Two of these plates, one each side, hold the axle of the idler at the entry end of a conveyor lane and let it move to tension the belt. From the axle's middle position, the lane's 40 mm slotted profile starts 52 mm behind, with its side groove 10 mm above the axis; a sheet guard closes the front 52 mm ahead. The axle is 15 mm thick, doesn't turn, and needs 10 mm of travel each way. An M5 tensioning screw comes through the guard and pulls it forward against up to 400 N per plate. A sensor bracket takes two M5 screws 20 and 38 mm ahead of the axis and 22 mm below it. Glass passes 41 mm above. The yearly number is 240.

Here a plate must guide an axle, steer a screw and hold on to a profile, all in one plane. I mill it from 10 mm 6061-T6 tooling plate and anodise it.

The axle lies in a slot 15.2 mm wide that lets it travel 10 mm each way. The tensioning screw runs through a 5.5 mm hole drilled from the front edge in the middle of the thickness. It therefore pulls in the plate's own plane and doesn't twist it; 2.25 mm of metal remains on either side of the hole.

Two M6 screws in the groove, 72 and 112 mm behind the axis, hold the plate. The 10 mm offset of the pull loads them by 400 × 10 / 40 = 100 N each, one upward and the other downward.

The top edge is 34 mm above the axis, 7 mm under the glass. Both M5 threads for the bracket are in every plate, so the same piece fits left and right.

CAD program (build123d, mm):

```python
"""Idler plate."""

import math
from build123d import *

CLEAR = {3: 3.4, 4: 4.5, 5: 5.5, 6: 6.6, 8: 9, 10: 11}  # ISO 273 medium
LANE_Z = 881
AXIS_Z = 871
LANE_PLATE_T = 10
IDLER_PLATE_SCREWS = (72, 112)
IDLER_NOSE, AXLE_D, AXLE_PLAY = 52, 15, 10
NEAR_EYE_SCREWS = (-38, -20)
EYE_SCREW_Z = -22
X, Y, Z = Vector(1, 0, 0), Vector(0, 1, 0), Vector(0, 0, 1)
CUT = Mode.SUBTRACT


def at(origin, x=X, z=Z):
    return Location(Plane(origin, x_dir=x, z_dir=z))


def facing(points, out=Z):
    """A place at each point, with its z along out."""
    return [at(p, Y if abs(out.X) > 0.9 else X, out) for p in points]


def drill(d, depth, points=((0, 0, 0),), out=Z):
    """Holes into a face that looks along out."""
    with Locations(*facing(points, out)):
        Cylinder(d / 2, depth, align=(Align.CENTER, Align.CENTER, Align.MAX), mode=CUT)


def rounded(points, radii, closed=False):
    """Lines through the points, with an arc at each corner that has a radius."""
    points, edges = [Vector(p) for p in points], []
    ring = [points[-1], *points, points[0]] if closed else points
    ends = []
    for before, corner, after, r in zip(ring, ring[1:], ring[2:], radii):
        a, b = (before - corner).normalized(), (after - corner).normalized()
        half = math.radians(a.get_angle(b)) / 2
        start, end = corner + a * (r / math.tan(half)), corner + b * (r / math.tan(half))
        ends += [start, end]
        if r:
            edges.append(Edge.make_three_point_arc(start, corner + (a + b).normalized() * (r / math.sin(half) - r), end))
    ends = [ends[-1], *ends[:-1]] if closed else [points[0], *ends, points[-1]]
    return edges + [Edge.make_line(a, b) for a, b in zip(ends[::2], ends[1::2]) if (a - b).length > 1e-6]


def outline(points, radii=0):
    """A closed sketch with rounded corners."""
    with BuildSketch() as sketch:
        make_face(rounded(points, radii if isinstance(radii, (list, tuple)) else [radii] * len(points), closed=True))
    return sketch.sketch


with BuildPart() as plate:
    extrude(outline([(-IDLER_NOSE, -34), (20, -34), (60, -54), (132, -54), (132, 34), (-IDLER_NOSE, 34)], [5, 10, 10, 3, 3, 5]), LANE_PLATE_T)
    with BuildSketch():
        SlotCenterToCenter(2 * AXLE_PLAY, AXLE_D + 0.2)
    extrude(amount=LANE_PLATE_T, mode=CUT)
    drill(CLEAR[6], LANE_PLATE_T, [(x, LANE_Z - AXIS_Z, LANE_PLATE_T) for x in IDLER_PLATE_SCREWS])
    drill(5, LANE_PLATE_T, [(x, EYE_SCREW_Z, LANE_PLATE_T) for x in NEAR_EYE_SCREWS])
    drill(CLEAR[5], IDLER_NOSE - AXLE_PLAY, [(-IDLER_NOSE, 0, LANE_PLATE_T / 2)], -X)  # tensioning screw

result = plate.part
```
